After an internal arc, a gas-filled switch tank vents through a bursting disc of 0.15 mm steel foil. This part holds the foil's flat rim on its boss.

- Boss and foil are 124 mm across with a 60 mm opening, which must stay free.
- An O-ring, 74 mm in mean diameter, lies in the boss under the foil and must be pressed evenly.
- Six M6 bolts on a 106 mm circle, the first at 0°, enter the boss.
- A rain cover stands in front on three M5 screws, on the same circle at 90, 210 and 330°. They reach 5 mm behind this part's front face and must never touch the foil.
- The disc opens at up to 0.44 MPa. Until then the gas lifts the part with 0.44 x 4,301 mm² = 1.9 kN. Afterwards the jet pulls on the cover's screws with about 1.2 kN.
- Outdoors, very heavy pollution. 500 a year.

The foil cannot press its own O-ring flat, so a stiff ring must do it between the bolts. I cut it by laser from 6 mm stainless plate. The outline is plain, and 500 a year justify no tool.

The thickness also protects the foil. The cover's screws enter 5 mm and stop 1 mm short of the foil; in a 4 mm ring they would press on it. Those 5 mm also give the M5 threads about six turns, for about 1,200 / 3 = 400 N each.

The bore is 60 mm, like the boss, so the ring does not narrow the vent. Six 6.6 mm holes pass the M6 bolts, each of which takes 1,900 / 6 = 320 N from the gas. The three tapped holes lie midway between bolts, 27 mm from the nearest, which leaves the bolt heads free for a spanner. They are drilled and tapped after cutting.

The part in FreeCAD (millimetres):

```python
"""Disc ring."""

import math

import FreeCAD as App
import Part
from FreeCAD import Vector

RELIEF_D = 124
RELIEF_BORE = 60
RELIEF_CIRCLE = 106
RELIEF_BOLTS, COVER_POSTS = (RELIEF_CIRCLE / 2, 6, 0), (RELIEF_CIRCLE / 2, 3, 90)  # a circle of holes: radius, number, first angle
DISC_RING_T = 6


def make_ring(outside, bore, length):
    return Part.makeCylinder(outside / 2, length).cut(Part.makeCylinder(bore / 2, length))


def make_holes(hole_radius, length, radius, number, first_angle):
    holes = []
    for i in range(number):
        a = math.radians(first_angle + i * 360 / number)
        base = Vector(radius * math.cos(a), radius * math.sin(a), -1)
        holes.append(Part.makeCylinder(hole_radius, length + 2, base))
    return holes


p = make_ring(RELIEF_D, RELIEF_BORE, DISC_RING_T)
p = p.cut(make_holes(3.3, DISC_RING_T, *RELIEF_BOLTS))
p = p.cut(make_holes(2.5, DISC_RING_T, *COVER_POSTS))  # M5

result = p
Part.show(result)
```
